Please design the shaft that carries and turns one drive wheel of an indoor carrier. All positions are distances from the robot's middle plane.

- Gearbox: hollow shaft, 25 mm bore, from 128 to 226, keyed 8 x 7 x 36. It is drawn on by an M8 screw through an end washer at 128.
- Two taper roller bearings, 30 mm bore, 17 wide, with the cones' outer back faces at 236 and 296. A self-locking M30 x 1.5 nut, 7 thick, sets them from the gearbox side.
- Shaft seal for 38 mm, from 297 to 304.
- Wheel carrier: 30 mm bore, from 305 to 355, keyed 8 x 7 x 36, held by a 3 mm washer and a 24 mm high self-locking M20 x 1.5 nut.
- Side cover: inner face at 401.

The wheel presses with up to 4 kN at 330, double in shocks. Torque reaches 60 N m either way. Quantity: 1,000 a year.

Everything has to slide on from one end or the other, so the diameters fall both ways from a 38 mm collar at 296 to 305. The collar is the stop for the outer bearing and for the wheel carrier, and the seal runs on it.

Inboard come the 30 mm bearing seat with its M30 x 1.5 thread, then 25 mm for the gearbox; the step at 226 is the gearbox's stop. Outboard come 30 mm for the carrier and M20 x 1.5 up to 383, 1 mm past the nut.

The M30 x 1.5 thread runs on to 240, under the inner cone, which keeps 13 mm of its seat. If the thread ended at 236, level with the cone's back face, the nut would jam on the run-out, which is up to 3.8 mm long, before it pressed on the cone. The thread is 29.96 mm outside, so that the cones slide over it.

At the outer bearing's middle, 42.5 mm from the wheel, 4 kN gives 170 N m and 64 MPa, or 128 in shocks. Under the gearbox's keyseat 21 mm remain, and 60 N m gives 33 MPa there. Quenched and tempered 42CrMo4 carries both with a margin for the keyseats.

I turn it from bar and mill two keyseats 4 mm deep. The bearing seats are ground to 30.02 mm for a press fit, together with the collar, so that the seal runs true. The corners on both sides of the collar have a 0.6 mm radius, because no grinding wheel can follow a sharp corner, and a turning shaft cracks there first. The radius clears the 1 mm chamfers in the bores of cone and carrier.

CAD program (FreeCAD, mm):

```python
"""Axle; z runs outboard along it, from the robot's middle plane."""

import math
import FreeCAD as App
import Part
from FreeCAD import Vector

WHEEL_W = 50
WHEEL_Y = 330
BEARING, BEARING_Y = (30, 55, 17, 13), (236, 296)  # 32006: bore, outside, width, cup width; back faces of the cones
CONE_PRESS = 0.02
AXLE_Y, COLLAR_D, DRIVE_D, NUT_D = (130, 383), 38, 25, 20
KEY = (8, 7, 36)
KEY_Y = (176, 329)
KEYSEAT = 4


def outline(*points):
    """Face inside a closed line of points (radius, z); a third number rounds that corner."""
    places = [Vector(p[0], 0, p[1]) for p in points]
    corners = []
    for k, point in enumerate(points):
        here = places[k]
        if len(point) < 3:
            corners.append([here])
            continue
        back = (places[k - 1] - here).normalize()
        on = (places[(k + 1) % len(places)] - here).normalize()
        half = back.getAngle(on) / 2
        leg, crown = point[2] / math.tan(half), point[2] / math.sin(half) - point[2]
        corners.append([here + back * leg, here + (back + on).normalize() * crown, here + on * leg])
    edges = []
    for corner, following in zip(corners, corners[1:] + corners[:1]):
        if len(corner) == 3:
            edges.append(Part.Arc(*corner).toShape())
        if (following[0] - corner[-1]).Length > 1e-6:
            edges.append(Part.LineSegment(corner[-1], following[0]).toShape())
    return Part.Face(Part.Wire(edges))


def keyseat(x, z):
    """Round-ended cutter for a key along the axle; its floor lies at x, its middle at z."""
    r, h = KEY[0] / 2, (KEY[2] - KEY[0]) / 2
    a, b = Vector(x, r, z - h), Vector(x, r, z + h)
    c, d = Vector(x, -r, z + h), Vector(x, -r, z - h)
    wire = Part.Wire([
        Part.LineSegment(a, b).toShape(),
        Part.Arc(b, Vector(x, 0, z + h + r), c).toShape(),
        Part.LineSegment(c, d).toShape(),
        Part.Arc(d, Vector(x, 0, z - h - r), a).toShape(),
    ])
    return Part.Face(wire).extrude(Vector(5, 0, 0))


WHEEL_FACES = (WHEEL_Y - WHEEL_W / 2, WHEEL_Y + WHEEL_W / 2)
LOCK_THREAD, AXLE_TAP = (226, BEARING_Y[0] + 4), (16, 21)  # the thread's run-out lies under the inner cone
COLLAR_FILLET = 0.6  # clears the 1 mm chamfers of cone and carrier


def axle_profile():
    """From the gearbox end: keyed drive, M30 x 1.5, bearing seats, seal collar, keyed wheel seat, M20 x 1.5."""
    drive, seat, collar, wheel, nut = DRIVE_D / 2 - 0.02, (BEARING[0] + CONE_PRESS) / 2, COLLAR_D / 2, BEARING[0] / 2 - 0.02, NUT_D / 2
    thread = BEARING[0] / 2 - 0.02  # the cones slide over it
    seat_end = WHEEL_FACES[1] - 2
    return [(drive - 1, AXLE_Y[0]), (drive, AXLE_Y[0] + 1), (drive, LOCK_THREAD[0]), (thread - 1.2, LOCK_THREAD[0]), (thread, LOCK_THREAD[0] + 1.2),
            (thread, LOCK_THREAD[1]), (seat, LOCK_THREAD[1]), (seat, BEARING_Y[1], COLLAR_FILLET),
            (collar - 0.5, BEARING_Y[1]), (collar, BEARING_Y[1] + 0.5), (collar, WHEEL_FACES[0] - 0.7), (collar - 0.7, WHEEL_FACES[0]), (wheel, WHEEL_FACES[0], COLLAR_FILLET),
            (wheel, seat_end - 1), (wheel - 1, seat_end), (nut, seat_end), (nut, AXLE_Y[1] - 1.2), (nut - 1.2, AXLE_Y[1])]


axle = outline((0, AXLE_Y[0]), *axle_profile(), (0, AXLE_Y[1])).revolve(Vector(0, 0, 0), Vector(0, 0, 1), 360)
for z, diameter in zip(KEY_Y, (DRIVE_D, BEARING[0])):
    axle = axle.cut(keyseat(diameter / 2 - KEYSEAT, z))
for diameter, depth in zip((8, 6.8), AXLE_TAP):
    axle = axle.cut(Part.makeCylinder(diameter / 2, depth, Vector(0, 0, AXLE_Y[0])))

result = axle
Part.show(result)
```
